- Job: closes the back of a robot hand over its motors and electronics. No grip load passes through it, only handling and knocks.
- Datum: wrist face z = 0, hand axis, y toward the back.
- Outer form: given by the palm, 23 mm behind the axis at z = 45, falling to 15 mm at z = 140, and up to 87 mm wide.
- Frame: rear face at y = 15.5. Three M2 screws come through it from the front, at x, z = (-18.8, 80), (18.8, 77.6), (-1.2, 80), and reach 3 mm beyond.
- Motors: four, 16 mm across, axes at y = 7.1, x = ±10 and ±30, between z = 92 and 122.
- Front shell: meets it at y = 0.
- Lower neighbour: a U-shaped light strip, whose base lies at z = 39.
- Side neighbour: a printed surround, outside the strip and above its ends up to z = 88.5, with a seam of 0.2 mm to the cover.
- Fingers: four, whose roots, 11.8 mm wide, pass through the top edge at x = -30, -10, 10 and 30. Their knuckle pins lie at z = 127.5, 130, 127.5 and 125.
- A name badge, 24.8 × 6.8 × 1.4 mm, at z = 45.7.
- No screws may show. 300 a year.

With 300 a year and a curved outside, the cover is milled from 6061-T6 and anodised; a casting tool would have few parts to pay for it.

The wall is 1.9 mm, and 1.2 mm along the top edge at the knuckles. In narrow places it is thinner: about 1.2 mm over the index finger's motor, 0.9 mm under the flutes near the knuckles and 0.8 mm under the badge. Over the drill's point in the boss at x = -18.8 only 0.5 mm is left, so the depth of that hole must be held. The motors' backs reach y = 15.1, where the falling wall would touch them near the knuckles. Round reliefs of 8.8 mm radius therefore leave 0.8 mm round each motor, and run out in a 2.5 mm radius that a cutter can follow. No cutter can mill a sharp inside corner where the top edge meets the sides. The two corners there therefore have a radius of 2 mm, which clears all that lies inside, and runs out where the sides curve into the back.

Three bosses, 5.2 mm across, stand on the frame's rear face and carry blind M2 threads. The screws arrive from the front, so the outside stays unbroken. The threads are cut deeper than the 3 mm that the screws reach, so the screws clamp before they bottom.

A shallow pocket, 25 × 7 mm, takes the badge with 0.1 mm all round for glue. Three shallow flutes of 18 mm radius run along the back.

The model, in build123d:

```python
"""Back cover."""

import math
from collections import namedtuple
from functools import cache
from build123d import *

COLLAR_H = 14
PALM = (  # z, thumb side, little finger side, front, back, fullness of the front and of the back
    (12, -23.2, 23.2, -23.2, 23.2, 2, 2), (17, -23.8, 23.7, -22, 23.4, 2, 2), (22, -26.5, 25.7, -20.7, 23.5, 2.1, 2.1),
    (30, -35.4, 31.6, -18.5, 23.5, 2.4, 2.25), (36, -40, 35.8, -17, 23.5, 2.7, 2.4), (45, -42.6, 39.4, -15.2, 23.3, 3.2, 2.55),
    (60, -43.4, 42, -14, 22.6, 4, 2.9), (75, -43.5, 43, -13.8, 21.8, 4.6, 3.25), (92, -43.5, 43.4, -13.7, 20.6, 5, 3.9),
    (110, -42.8, 42.5, -12.7, 18.8, 5.4, 4.8), (125, -41.8, 40.8, -10.3, 17.1, 5.5, 5.5), (140, -40.6, 39, -8, 15.3, 5.5, 5.7))
PALM_WALL = 1.9
TOP_WALL = 1.2
PALM_TOP = 6.3  # over each knuckle
KNUCKLE_SLOT = ((-6.1, 12, 0), (-6.1, -3.4, 1.3), (-3, -3.4, 0), (-3, -7.2, 1.3), (3, -7.2, 1.3), (3, -3.4, 0), (6.1, -3.4, 1.3), (6.1, 12, 0))
COVER_EDGE = ((48, 88.5, 0), (38, 88.5, 6), (30.2, 69, 0), (19, 39.3, 9))  # mirrored about x = 0
FLUTES, FLUTE_R = (-21, -1, 19), 18
FLUTE_ROWS = ((58, 0.8, -0.15), (85, 0.9, 0.35), (112, 0.97, 0.8), (139, 1, 1))  # z, spread across the back, depth
MOTOR_RELIEF = 0.8, 2.5  # inside the back cover: the gap round each finger motor, and the radius in which it runs out
TOP_CORNERS = (  # x and z of the fillets inside, between the top edge and the sides; all but their rounds is sunk in the walls
    ((-39.5, 130.44, 0), (-39.34, 132.44, 2), (-37.34, 132.55, 0), (-39.7, 132.85, 0)),
    ((38.56, 128, 0), (38.32, 130, 2), (36.3, 130.09, 0), (38.7, 130.4, 0)))
TOP_CORNER_END = 11.5  # the y at which they have run out into the curve of the sides
BADGE_AT, BADGE_SIZE, BADGE_Y = 45.7, (25, 7), (22.3, 23.7)
COVER_SCREWS = ((-18.8, 80), (18.8, 77.6), (-1.2, 80))
FRAME_BACK = 15.5
PITCH = 1.905
Wheel = namedtuple("Wheel", "teeth seats rows bare", defaults=(1, True))  # roller seats from the eye on; bare: beyond them it is cut back to a smooth hub
KNUCKLE_SPROCKET, JOINT_SPROCKET, FINGER_SECTOR, TIP_SPROCKET = Wheel(22, 21, 1, False), Wheel(22, 6), Wheel(13, 5, 1, False), Wheel(16, 6)
DRUM = Wheel(16, 0)
MODULE = 0.7
WORM_D = 8
MOTOR_AT = 9.9
FINGER_WHEEL = (18, 4)
Motor = namedtuple("Motor", "d length can stages ratio peak grams boxed")  # diameter; length with the head, and of the motor alone; its own peak in mN m; boxed: its driver stands on its rear
GEAR_MOTORS = {"Finger": Motor(16, 25, 15, 2, 48, 8.5, 25, True), "Flexion": Motor(14, 25.5, 13.5, 3, 100, 5.7, 20, True),
               "Swing": Motor(12, 27.5, 12.5, 3, 100, 3.9, 15.5, False), "Opposition": Motor(12, 25, 12.5, 2, 48, 3.9, 14, False)}
ROD_Y = -6.3
DRIVE_TEETH = 10
DRIVE_Z = -42.7
LANE_Y = 5.3
Spring = namedtuple("Spring", "wire pitch coils preload inner fork")  # preload in degrees; from and to across the joint
FINGER_SPRING = Spring(0.5, 0.51, 4, 90, 3.35, 6.3)
LITTLE_SPRING = Spring(0.4, 0.41, 4, 150, 3.35, 5.7)
Digit = namedtuple("Digit", "first middle tip slim root wheel sector end eyes spring")
INDEX = Digit(31, 22.9, 25.7, 0, KNUCKLE_SPROCKET, JOINT_SPROCKET, FINGER_SECTOR, TIP_SPROCKET, (-200.6, 129.4, -30, 90), FINGER_SPRING)
MIDDLE = INDEX._replace(middle=26.9)
LITTLE = Digit(27.5, 21.5, 25.2, 0.6, DRUM, DRUM, FINGER_SECTOR, TIP_SPROCKET, (-200.6, 40, -30, 97.3), LITTLE_SPRING)
FINGERS = {"index": (-30, 127.5, INDEX), "middle": (-10, 130, MIDDLE), "ring": (10, 127.5, INDEX), "little": (30, 125, LITTLE)}


def polar(r, angle, centre=(0, 0)):
    return centre[0] + r * math.cos(math.radians(angle)), centre[1] + r * math.sin(math.radians(angle))


def pitch_r(teeth):
    return PITCH / 2 / math.sin(math.pi / teeth)


def outline(corners):
    """A face through corners (u, v) or (u, v, radius)."""
    points, turns = [Vector(c[0], c[1]) for c in corners], []
    for k, (p, c) in enumerate(zip(points, corners)):
        r = c[2] if len(c) > 2 else 0
        a, b = (points[k - 1] - p).normalized(), (points[(k + 1) % len(points)] - p).normalized()
        half = math.radians(a.get_angle(b)) / 2
        turns.append((p + a * r / math.tan(half), p + (a + b).normalized() * (r / math.sin(half) - r), p + b * r / math.tan(half)) if r else (p,))
    edges = [Edge.make_three_point_arc(*t) for t in turns if len(t) > 1]
    edges += [Edge.make_line(t[-1], u[0]) for t, u in zip(turns, turns[1:] + turns[:1]) if (t[-1] - u[0]).length > 1e-6]
    return Face(Wire.combine(edges)[0])


def disc(r, centre=(0, 0)):
    return Face(Wire.make_circle(r, Plane((*centre, 0))))


def oblong(u0, u1, v0, v1, r=0):
    return outline([(u0, v0, r), (u1, v0, r), (u1, v1, r), (u0, v1, r)])


def mirrored(corners):
    return [*corners, *[(-c[0], *c[1:]) for c in reversed(corners)]]


def shifted(corners, du, dv):
    return [(c[0] + du, c[1] + dv, *c[2:]) for c in corners]


def along(axis, sketch, start, end, mode=Mode.ADD):
    """Extrudes a sketch along X (drawn in y, z), Y (drawn in x, z) or Z (drawn in x, y)."""
    low = min(start, end)
    plane, way = {"X": (Plane.YZ.offset(low), (1, 0, 0)), "Y": (Plane.XZ.offset(-low), (0, 1, 0)), "Z": (Plane.XY.offset(low), (0, 0, 1))}[axis]
    sketches = sketch if isinstance(sketch, list) else [sketch]
    return extrude([plane.location * s for s in sketches], amount=abs(end - start), dir=way, mode=mode)


def spun(corners):
    """A half section (radius, z), to revolve about z."""
    return Plane.XZ.location * outline(corners)


Bore = namedtuple("Bore", "at way d depth kind mouth", defaults=("drill", 0))  # kind: drill, ream, tap, flat (bottomed) or bore; mouth: across its countersink
Y = Vector(0, 1, 0)
Z = Vector(0, 0, 1)
THREAD_PITCH = {1.6: 0.35, 2: 0.4, 3: 0.5}


def thread_depth(bore):
    return bore.depth - 2 * THREAD_PITCH[bore.d]


def drill(bores):
    """Cuts holes; all but the flat-bottomed end in a drill's point, and a thread stands at its major diameter."""
    for b in bores:
        r = b.d / 2
        core = r - THREAD_PITCH[b.d] / 2 if b.kind == "tap" else r
        mouth = [(0, -1), (b.mouth / 2, -1), (b.mouth / 2, 0), (r, b.mouth / 2 - r)] if b.mouth else [(0, 0), (r, 0)]
        thread = [(r, thread_depth(b)), (core, thread_depth(b))] if b.kind == "tap" else []
        section = spun([*mouth, *thread, (core, b.depth), (0, b.depth + (0 if b.kind in ("flat", "bore") else 0.6 * core))])
        place = Plane(b.at, z_dir=b.way)
        revolve(place.location * section, Axis(place.origin, place.z_dir), mode=Mode.SUBTRACT)


def blend(rows, z):
    """The row at z, on curves that pass through the given rows and never overshoot them."""
    rates = [[(v - u) / (b[0] - a[0]) for u, v in zip(a, b)] for a, b in zip(rows, rows[1:])]
    slopes = [rates[0], *([2 * p * q / (p + q) if p * q > 0 else 0 for p, q in zip(a, b)] for a, b in zip(rates, rates[1:])), rates[-1]]
    k = min(max(sum(r[0] <= z for r in rows) - 1, 0), len(rows) - 2)
    h = rows[k + 1][0] - rows[k][0]
    t = (z - rows[k][0]) / h
    return [(1 + 2 * t) * (1 - t) ** 2 * a + t * (1 - t) ** 2 * h * p + t * t * (3 - 2 * t) * b + t * t * (t - 1) * h * q
            for a, b, p, q in zip(rows[k], rows[k + 1], slopes[k], slopes[k + 1])]


def steps(start, end, count):
    return [start + (end - start) * k / count for k in range(count + 1)]


def ring(points):
    return Wire([Edge.make_spline(points, periodic=True, parameters=list(range(len(points) + 1)))])


def section(z, x0, x1, y0, y1, front, back, mid=0, count=24):
    """A rounded outline at height z, widest at y = mid. Fullness 2 is an ellipse and 6 nearly square."""
    points = []
    for angle in steps(90, 450, count)[:-1]:
        c, s = polar(1, angle)
        n = back if s > 0 else front
        r = (abs(c) ** n + abs(s) ** n) ** (-1 / n)
        points.append(Vector((x0 + x1) / 2 + (x1 - x0) / 2 * r * c, mid + (y1 - mid if s > 0 else mid - y0) * r * s, z))
    return ring(points)


def palm_row(z, grow):
    row, ahead = blend(PALM, z), blend(PALM, z + 1)
    return [*[row[i] + way * grow * math.hypot(1, ahead[i] - row[i]) for i, way in ((1, -1), (2, 1), (3, -1), (4, 1))], *row[5:]]


@cache
def palm_skin(grow=0):
    """The palm's outer body, or one that lies `grow` outside it."""
    return Solid.make_loft([section(z, *palm_row(z, grow), count=48) for z in steps(PALM[0][0], PALM[-1][0], 24)])


def palm_y(x, z, side, grow=0):
    """Where the palm's front (side -1) or back (side 1) lies."""
    x0, x1, y0, y1, front, back = palm_row(z, grow)
    y, n = (y1, back) if side > 0 else (y0, front)
    return y * (1 - abs((2 * x - x0 - x1) / (x1 - x0)) ** n) ** (1 / n)


@cache
def palm_crown(wall=0):
    """All that lies under the palm's top edge, which follows the knuckles and rolls over toward the front."""
    tops = [(x + dx, z + PALM_TOP - wall) for x, z, _ in FINGERS.values() for dx in (-4, 4)]
    tops = [(-50, tops[0][1] - 1), *tops, (50, tops[-1][1] - 1)]
    sections = []
    for x in steps(-48, 48, 24):
        top = blend(tops, x)[1]
        sections.append(Plane.YZ.offset(x).location * outline([(-30, 0), (30, 0), (30, top), (-6.3 + wall / 2, top, 9 - wall), (-30 + wall / 2, top - 41)]).outer_wire())
    return Solid.make_loft(sections)


def centres(wheel):
    return (wheel[0] * MODULE + WORM_D) / 2


DRIVE = (ROD_Y + pitch_r(DRIVE_TEETH), DRIVE_Z)
MOTOR_Y = DRIVE[0] + centres(FINGER_WHEEL)


@cache
def palm_wall(side):
    """The front (-1) or back (1) half of the palm's wall, open at the knuckles."""
    with BuildPart() as room:
        add(palm_skin(-PALM_WALL))
        add(palm_crown(TOP_WALL), mode=Mode.INTERSECT)
    with BuildPart() as wall:
        add(palm_skin())
        add(palm_crown(), mode=Mode.INTERSECT)
        along("X", oblong(0, 30 * side, COLLAR_H, 150), -50, 50, Mode.INTERSECT)
        add(room.part, mode=Mode.SUBTRACT)
        for x, z, _ in FINGERS.values():
            if side < 0:
                along("Y", outline(shifted(KNUCKLE_SLOT, x, z)), -20, 1, Mode.SUBTRACT)
            else:
                along("Z", oblong(x + KNUCKLE_SLOT[0][0], x - KNUCKLE_SLOT[0][0], -5, LANE_Y + 0.4), z, z + 12, Mode.SUBTRACT)
    return wall.part


def cover_zone():
    return outline([(48, 150), *mirrored(COVER_EDGE), (-48, 150)])


def flute(x):
    """The cutter of one of the three shallow flutes between the fingers."""
    rows = [(x * spread, z, depth) for z, spread, depth in FLUTE_ROWS]
    return Solid.make_loft([Wire.make_circle(FLUTE_R, Plane((x, palm_y(x, z, 1) + FLUTE_R - depth, z), x_dir=(0, 1, 0))) for x, z, depth in rows])


def cover_bores():
    return [Bore((x, FRAME_BACK, z), Y, 2, 4.4, "tap") for x, z in COVER_SCREWS]


def badge_outline(play=0):
    w, h = BADGE_SIZE[0] / 2 - play, BADGE_SIZE[1] / 2 - play
    return oblong(-w, w, BADGE_AT - h, BADGE_AT + h, h)


@cache
def make_back_cover():
    m, (gap, run_out) = GEAR_MOTORS["Finger"], MOTOR_RELIEF
    r, end = m.d / 2 + gap, MOTOR_AT + m.length + run_out
    with BuildPart() as cover:
        add(palm_wall(1))
        along("Y", cover_zone(), -1, 30, Mode.INTERSECT)
        along("Y", [outline(corner) for corner in TOP_CORNERS], 0, TOP_CORNER_END)  # room for the cutter's radius
        for x, z in COVER_SCREWS:
            along("Y", disc(2.6, (x, z)), FRAME_BACK, palm_y(x, z, 1) - 1.2)
        for x in FLUTES:
            add(flute(x), mode=Mode.SUBTRACT)
        for x, z, _ in FINGERS.values():
            revolve(Pos(x, MOTOR_Y, z + DRIVE_Z) * spun([(0, MOTOR_AT), (r, MOTOR_AT), (r, end, run_out), (0, end)]), Axis((x, MOTOR_Y, 0), Z), mode=Mode.SUBTRACT)
        along("Y", badge_outline(), BADGE_Y[0], 30, Mode.SUBTRACT)
        drill(cover_bores())
    return cover.part


result = make_back_cover()
```
